When power fails, a spring lifts this part into the path of a turning steel star and stops a robot joint.

Datum: the mouth of its guide bore in the aluminium housing, z = 0, up toward the star.

- Guide bore: 5 mm, reamed, 22.4 mm deep, at 28.5 mm from the motor's axis.
- Star: 25.6 mm tip radius, between z = 6.8 and 8.1.
- Stroke: 3 mm. The top must lie at z = 5.6 when held down and 8.6 when up.
- Spring: 4 mm outside, under the part, 7 mm long when held down.
- A 2 mm solenoid rod presses on the top.
- Clearance hole round it above the bore: 11.2 mm.

A star arm strikes sideways with an estimated 600 N. The part must slide freely and must not let the arm ride over it. Make 12,000 a year.

A plain 5 mm pin would miss: its inner side lies 26 mm from the motor's axis, and the star ends at 25.6 mm. A 10 mm head reaches in to 23.5 mm and overlaps the star by 2.1 mm.

The stem is 4.96 mm in diameter and 18 mm long, so 12.4 mm stays guided when the pin is up. The strike lands about 7.5 mm above the bore: 600 × 7.5/12.0 mm³ = 375 MPa in the stem. 16MnCr5 bears that in its tough core, while its hardened case resists wear in the bore and at the head.

Turning would cut away most of a 10 mm bar, so the head is upset from wire, then the pin is hardened and ground. The head is 3 mm high. Its top edge is ground sharp, so the arm can't climb it; the other edges are broken. A small chamfer fills the corner under the head.

CAD program (build123d, mm):

```python
"""Small brake pin."""

import math
from build123d import *

WALL = 3.5
PLAY = 0.02  # taken off the radius of pilots and slip fits
BOND = 0.03  # epoxy gap a side
SHIELD = 3
SNAP_RINGS = {"SB42": (43.2, 1.5, 2.3), "SB27": (27.8, 1.2, 2.1), "SW30": (29.2, 1.5, 2.3),  # for bores and shafts: groove diameter, thickness, width
              "SW24": (23.2, 1.2, 1.75), "SW20": (19.2, 1.2, 1.75), "SW16": (15.4, 1.2, 1.75)}
STAR_T = 1.3
LINING = 0.5
CLUTCH_PLATE = 0.8
MAGNET = 1.5
MAGNET_GAP = 1.8
LINED_PLATE = CLUTCH_PLATE + BOND + LINING
PIN = 5
PIN_HEAD = 10
PIN_HEAD_H = 3
PIN_BELOW = 9.4
GUARD = 2
GUARD_GAP = 1.5
EYE = (2.5, 3.5)
BOARD = 1.6
WASHER = 0.5
HEAT_PLATE = 3
MID_POST = 7
SHIM = 0.2


class Size:
    """The sizes of one joint module: radii, and heights along its axis."""

    def __init__(self, **sizes):
        self.__dict__.update(sizes)
        self.inside = self.r - WALL
        self.cam_seat = self.ring + 1.3 + self.cam_seal[2] + self.cam_m
        self.shaft_end = self.cam_seat + 3
        self.nose = self.front[0] / 2 - 0.05
        self.front_top = self.front_z + self.front[2]
        self.rear_top = self.rear_z + self.rear[2]
        self.board = self.deck + SHIELD + self.low_post
        self.bore_ring, self.shaft_ring, self.clutch_ring = f"SB{self.front[1]}", f"SW{self.front[0]}", f"SW{2 * self.clutch_seat}"
        self.magnet = self.board - MAGNET_GAP - MAGNET
        self.clutch_top = self.magnet - SNAP_RINGS[self.clutch_ring][1] - 2 * self.cone[2]
        self.star = self.clutch_top - LINED_PLATE - STAR_T
        self.clutch = self.star - LINED_PLATE
        self.guard = self.star_r + GUARD_GAP + GUARD
        self.eye = self.guard + 0.4 + EYE[0] / 2
        self.pin_top = self.board - PIN_BELOW
        self.pin_foot = self.pin_top - PIN_HEAD_H - self.stem
        self.plate = self.board + BOARD + WASHER
        self.plate_top = self.plate + HEAT_PLATE
        self.steady_top = self.plate_top + 0.8
        self.hub = self.steady_top + SHIM
        self.cover = self.plate_top + MID_POST


SMALL = Size(
    name="Small", r=38, mouth=-46.2, face=-55.7, port=44, throat=28, crotch=(3, 1.5), flank=16,
    rim=24.7, slant=22, top=54.5, tilt=0, crown=1, edge=9, posts={60: 8, 180: 8, 300: 8}, post_r=29.5,
    # size 14 strain wave gear and output seal
    gear_r=35, ring_r=25, spline_r=18, roller=2.8, cam_w=6, ring=-42, race=-34, hat=-18.5, hat_pcr=32, ring_pcr=22,
    screws=8, ring_screws=8, m=3, hat_screw=22, ring_screw=10, cam_m=2, web=-47.2, seal_r=31, seal=(-44, 4), cam_seal=(14, 22, 4), drum=-7.5,
    # 50 mm motor
    stator_r=25, gap_r=15, rotor_bore=11, stack=(-8, 4), turns=2.6, sleeve=28.5, floor=-11.8, deck=8.5, rib=14,
    front=(20, 27, 4), front_z=-15.2, rear=(17, 26, 5), rear_z=6, steady=(10, 15, 4), tube_r=5.5, tube_bore=4,
    # brake and springs
    pin_r=28.5, pin_at=120, stem=18, star_r=25.6, star_arms=3, star_root=8, star_window=None,
    clutch_seat=8, clutch_r=12.5, cone=(0.35, 0.85, 0.53), wave=(0.25, 1.3),
    # board and encoders
    low_post=12, board_r=33.5, board_flat=28.5, socket_row=22.5, magnet_r=13, disc_r=14, head_at=240, cover_r=21,
    sockets={"J4": -18, "J3": -12.2, "J1": -4.6, "J2": 4.6, "J5": 15}, feeds={"J1": "+48V_IN", "J2": "+48V_OUT"}, poles=(1, 2),  # plus and minus of a JST VH
)


def tan(a):
    return math.tan(math.radians(a))


def profile(points):
    """A half section from corners (r, z). A third number breaks the corner: a chamfer, or a radius if negative."""
    corners, runs = [Vector(p[0], 0, p[1]) for p in points], []
    for k, (p, here) in enumerate(zip(points, corners)):
        size = p[2] if len(p) > 2 else 0
        back, on = (corners[k - 1] - here).normalized(), (corners[(k + 1) % len(points)] - here).normalized()
        reach = size if size >= 0 else -size / tan(back.get_angle(on) / 2)
        runs.append((here + back * reach, here + on * reach, size, -back))
    edges = []
    for k, (start, end, size, way) in enumerate(runs):
        edges.append(Edge.make_line(runs[k - 1][1], start))
        if size:
            edges.append(Edge.make_line(start, end) if size > 0 else Edge.make_tangent_arc(start, way, end))
    return Face(Wire(edges))


def pin_section(s, stock=0):
    """z = 0 is the head's top, whose edge is ground sharp so that the star can't ride over it. stock lies on what is ground."""
    stem, head, foot = PIN / 2 - PLAY + stock, PIN_HEAD / 2 + stock, -PIN_HEAD_H - s.stem
    return [(0, foot), (stem, foot, 0.3), (stem, -PIN_HEAD_H, 0.4), (head, -PIN_HEAD_H, 0.3), (head, 3 * stock, 3 * stock), (0, 3 * stock)]


points = pin_section(SMALL)

with BuildPart() as piece:
    revolve(profile(points), Axis.Z)

result = piece.part
```
